This is the middle body of a fanless servo motor. It holds a ring of twelve steel poles and carries their heat outward.

Requirements, with the front joint face as datum, and angles anticlockwise from the right, seen from the drive end:
- Pole ring: 125 mm outside, 60 mm long, from 0 to 60 behind the datum. Each pole's back has a notch 4.04 wide, down to radius 60.3; one notch lies at 315°.
- The ring must stay tight and in contact from cold to 110 °C, under 44 N m.
- Front and rear neighbours, at 0 and 60: each has a recess of diameter 131, 5.5 deep, and a clearance hole for a 4 mm dowel at radius 70.5, 292°.
- Four M6 screws run right through, on radius 71 at 30° + 90°.
- The front flange's four M10 bolts go in from behind, past the corners, on radius 82.5 at 45° + 90°. Their seats are 22 wide.
- The front winding ends, once potted, have a diameter of 122.
- Both joints IP65.
- 5,000 a year.

The section is the same from end to end, so it is extruded in 6063-T6 and sawn. There is no draft to turn away, and the metal under the fit is sound. The screw holes come with the profile, 7 mm wide, in lobes outside the bore.

The bore is turned to 124.9 mm for a shrink fit of 0.1 mm. Aluminium outgrows the steel by about 0.0014 mm a kelvin, so that grip alone is lost near 90 °C. Epoxy that sets at 150 °C fills the opened gap, and the joint then still grips at 110 °C. Cold, the hoop stress is about 0.19 / 125 × 69,000 = 105 MPa, which 6063-T6 bears.

A shoulder of 122 mm bore stops the poles at the front, and a radial hole at 315° takes a dowel into one notch. This hole goes right through the wall, so it is sealed with lacquer over the dowel. The spigots are turned to 130.83 mm, because the shrink fit swells them by 0.13 mm. Each has a groove for a 1.5 mm O-ring.

CAD program (CadQuery, mm):

```python
"""Stator housing.

The origin is midway between the joint faces, with z toward the drive end: the front joint face lies at z = 30.
"""

import math
import cadquery as cq


def polar(radius, angle):
    return radius * math.cos(math.radians(angle)), radius * math.sin(math.radians(angle))


def slope(length, angle):
    return length * math.tan(math.radians(angle))


FRAME = 142
STACK = 60
HALF = 70.5
CORNER_R = 70
SIDE_R = 136
LOBE_R = 11
LOBE_CIRCLE = 137.5 / 2
SIDE_LOBE = polar(LOBE_CIRCLE, 30)
TOP_LOBE = (34, 60.5)
GROOVE_R, GROOVE_DEPTH = 1.1, 0.8
TOP_GROOVES = [side * (21 + 5 * k) for side in (-1, 1) for k in range(4)]
FLANK_GROOVES = (9, 25)  # degrees round the top lobes
PLAY = 0.04  # of a spigot in its recess
SWELL = 0.13  # the stator housing's spigots grow by so much when the poles are shrunk in
SPIGOT_D = 131
SPIGOT_L = 5
CORD_GROOVE_W = 2
CORD_GROOVE_DEPTH = 1.15
CORD_AT = 2.5
LEAD_IN = 0.5
TIE_CIRCLE = 71
TIE_HOLES = [polar(TIE_CIRCLE, 30 + 90 * k) for k in range(4)]
SPARE_LOBES = [polar(TIE_CIRCLE, 60 + 90 * k) for k in range(4)]
DOWEL_D = 4
DOWEL_IN = 6
DOWEL_SEAT = DOWEL_D - 0.02  # reamed H7 to this size, so that the aluminium still grips them when hot
DOWEL_LEAD_IN = 0.3
DOWEL_AT = polar(70.5, 292)
POLES = 12
POLE_ANGLES = [(k + 0.5) * 360 / POLES for k in range(POLES)]
STATOR_D = 125
SHRINK = 0.1
STOP_D, STOP_RELIEF = 122, (1.5, 0.3)  # the shoulder that the poles stop on, and the groove before it
KEY_ANGLE = POLE_ANGLES[10]
KEY_Z = -20


def turned(*points):
    """A section through (r, z), revolved about z."""
    return cq.Workplane("XZ").polyline(points).close().revolve(360, (0, 0, 0), (0, 1, 0))


def crossing(centre, radius, other, other_radius):
    """Where two circles cross, on the left as seen from the first centre toward the other."""
    dx, dy = other[0] - centre[0], other[1] - centre[1]
    d = math.hypot(dx, dy)
    turn = math.acos((d**2 + radius**2 - other_radius**2) / (2 * d * radius))
    x, y = polar(radius, math.degrees(math.atan2(dy, dx) + turn))
    return centre[0] + x, centre[1] + y


def outline():
    """The housings' section: flat top and foot, crowned sides, eight lobes, and corners recessed for the flange bolts."""
    x, y = SIDE_LOBE
    dx, dy = polar(LOBE_R, 87)
    nx, ny = polar(1, 87)
    flat = (x + dx) * nx + (y + dy) * ny  # distance of the lobe's sloping flat from the axis

    # One quarter, from the crowned side up to the flat top
    crown_end = crossing(SIDE_LOBE, LOBE_R, (HALF - SIDE_R, 0), SIDE_R)
    side_mid = (x + LOBE_R, y)
    flat_start = (x + dx, y + dy)
    flat_end = polar(CORNER_R, 87 - math.degrees(math.acos(flat / CORNER_R)))
    corner_mid = polar(CORNER_R, 45)
    corner_end = crossing(TOP_LOBE, LOBE_R, (0, 0), CORNER_R)
    top_mid = (TOP_LOBE[0] + LOBE_R, TOP_LOBE[1])
    top_end = (TOP_LOBE[0] + math.sqrt(LOBE_R**2 - (HALF - TOP_LOBE[1]) ** 2), HALF)

    section = cq.Workplane("XY").moveTo(crown_end[0], -crown_end[1])
    for s in (1, -1):
        def near(p):
            return s * p[0], s * p[1]

        def far(p):
            return -s * p[0], s * p[1]

        section = (
            section.threePointArc((s * HALF, 0), near(crown_end))
            .threePointArc(near(side_mid), near(flat_start))
            .lineTo(*near(flat_end))
            .threePointArc(near(corner_mid), near(corner_end))
            .threePointArc(near(top_mid), near(top_end))
            .lineTo(*far(top_end))
            .threePointArc(far(top_mid), far(corner_end))
            .threePointArc(far(corner_mid), far(flat_end))
            .lineTo(*far(flat_start))
            .threePointArc(far(side_mid), far(crown_end))
        )
    return section.close()


def dowel_hole(d, depth):
    """Going down from z = 0, with its lead-in and the drill's point."""
    return turned((0, 0), (d / 2 + DOWEL_LEAD_IN, 0), (d / 2, -DOWEL_LEAD_IN), (d / 2, -depth), (0, -depth - slope(d / 2, 20)))


def stator_housing_extrusion(half_length):
    """The extruded profile, with stock in its bore."""
    reach = LOBE_R + GROOVE_R - GROOVE_DEPTH
    top_grooves = [(x, HALF + GROOVE_R - GROOVE_DEPTH) for x in TOP_GROOVES]
    flank_grooves = [(side * (TOP_LOBE[0] + x), TOP_LOBE[1] + y) for side in (-1, 1) for x, y in [polar(reach, a) for a in FLANK_GROOVES]]

    def bars(points, radius):
        return cq.Workplane("XY").pushPoints(points).circle(radius).extrude(half_length, both=True)

    return (
        outline()
        .extrude(half_length, both=True)
        .edges("|Z")
        .filter(lambda e: abs(math.hypot(e.Center().x, e.Center().y) - CORNER_R) < 0.01)
        .fillet(1.5)
        .edges("|Z")
        .filter(lambda e: 1 < abs(e.Center().y) < SIDE_LOBE[1] - 1)
        .fillet(4)
        .cut(bars(top_grooves + flank_grooves, GROOVE_R))
        .cut(bars(TIE_HOLES + SPARE_LOBES, 7 / 2))
        .cut(bars([(0, 0)], STOP_D / 2 - 1))
    )


spigot, bore, stop, face, tip = (SPIGOT_D - PLAY - SWELL) / 2, (STATOR_D - SHRINK) / 2, STOP_D / 2, STACK / 2, STACK / 2 + SPIGOT_L
groove, near, far = (SPIGOT_D - SWELL) / 2 - CORD_GROOVE_DEPTH, face + CORD_AT - CORD_GROOVE_W / 2, face + CORD_AT + CORD_GROOVE_W / 2
wide, deep = STOP_RELIEF

housing = stator_housing_extrusion(tip)

# The spigots and dowel holes, alike at both ends
around_spigot = turned((FRAME, face), (spigot, face), (spigot, near), (groove, near), (groove, far), (spigot, far), (spigot, tip - LEAD_IN), (spigot - LEAD_IN, tip), (FRAME, tip))
dowel = dowel_hole(DOWEL_SEAT, DOWEL_IN + 2).translate((*DOWEL_AT, face))
for tool in (around_spigot, dowel):
    housing = housing.cut(tool).cut(tool.mirror("XY"))

# The shrink fit, open to the rear, with its shoulder and the hole for its key
housing = housing.cut(
    turned((0, -tip), (bore + LEAD_IN, -tip), (bore, LEAD_IN - tip), (bore, face - wide), (bore + deep, face - wide), (bore + deep, face), (stop, face), (stop, tip), (0, tip))
)
key_plane = cq.Plane(origin=(*polar(stop, KEY_ANGLE), KEY_Z), xDir=(0, 0, 1), normal=(*polar(1, KEY_ANGLE), 0))
housing = housing.cut(cq.Workplane(key_plane).circle(DOWEL_SEAT / 2).extrude(CORNER_R))

result = housing
```
